Cables run through the middle of a robot joint, past a motor shaft that spins 120 times as fast as the output. This tube shields them and turns with the output. Datum: the reducer's output face. There the output has a 38.8 mm bore and three M2 threads, 5 deep, on a 45.2 mm circle. The next link leaves a hole of 51 mm, at least 6.5 deep, around the tube's head.

The tube passes a shaft bore of 30 mm; that fast shaft begins 3 mm behind the datum. From 107.9 mm behind the datum it carries a ball bearing with a 25 mm bore, 4 wide, and behind that an encoder ring 4 wide on the same bore; both are pressed on. Four 2.7 mm strands lie inside and twist. It goes in from the output side. 120 a year.

Since the tube enters from the output side, each step must be smaller than the one before. I turn it from thick-walled 6061 tube: a 50 mm collar, a 27 mm body and a 25.01 mm seat at the far end.

The collar is 2.5 mm thick and takes three M2 screws. It clears the next link's hole by 0.5 mm all round. Under it a 38.76 mm pilot, 2 mm long, centres the tube on the output. The body leaves 1.5 mm to the fast shaft, so a slight bow doesn't touch.

The seat is 8 mm long, for the bearing and the encoder ring side by side, and its shoulder lies at 107.9 mm. With a 22 mm bore its wall is still 1.5 mm. The load is only bearing drag, so aluminium is plenty. Four strands in a square measure under 8 mm across and twist freely; both mouths are chamfered to spare their insulation.

The model, in CadQuery:

```python
"""Large wire tube. Screwed to the reducer's output and borne in the rotor shaft's far end, it carries the output's encoder ring and keeps the cables off the shaft."""

import cadquery as cq

CLEAR = {2: 2.4}  # ISO 273 clearance holes
LEAD = 0.5  # lead-in chamfer
FIT = 0.04
PRESS = 0.02

CLIP_ROOM = 4.4
STAR_T = 2
BEARING_W = 7
RING_W = 3
OUT_PILOT = 2
COLLAR_T = 2.5

# Outward of the reducer z runs from the housing's nose; behind it, back from the reducer's rear face.
depth = 32.5
skirt = 25
stub = 38  # its hollow input shaft
stack = 23  # frameless motor: stack, end winding
winding = 5.5
tube_od, tube_bore, bearing_bore = 27, 22, 25  # wire tube: outside, bore, and the bore of its bearing

seat = skirt + depth  # the reducer's rear face behind the nose
stack_from = 2 + winding
stack_to = stack_from + stack
star_z = stack_to + winding + 1
clip_z = star_z + STAR_T
case_len = clip_z + CLIP_ROOM
plate_z = case_len + BEARING_W
tube_end = plate_z + 2 * RING_W + 2
collar = stub + 12  # of the wire tube

r, bore, journal, pilot = tube_od / 2, tube_bore / 2, (bearing_bore + PRESS / 2) / 2, stub / 2 + 0.4 - FIT / 2
shoulder, end = -seat - plate_z, -seat - tube_end

tube = (
    cq.Workplane("XZ")
    .polyline([
        (bore + LEAD, COLLAR_T),
        (collar / 2, COLLAR_T),
        (collar / 2, 0),
        (pilot, 0),
        (pilot, 0.3 - OUT_PILOT),
        (pilot - 0.3, -OUT_PILOT),
        (r, -OUT_PILOT),
        (r, shoulder),
        (journal, shoulder),
        (journal, end + 0.3),
        (journal - 0.3, end),
        (bore + 0.3, end),
        (bore, end + 0.3),
        (bore, COLLAR_T - LEAD),
    ])
    .close()
    .revolve(360, (0, 0, 0), (0, 1, 0))
    .faces(">Z")
    .workplane(origin=(0, 0, 0))
    .polarArray((collar - 4.8) / 2, 0, 360, 3)
    .hole(CLEAR[2], COLLAR_T)
)

result = tube
```
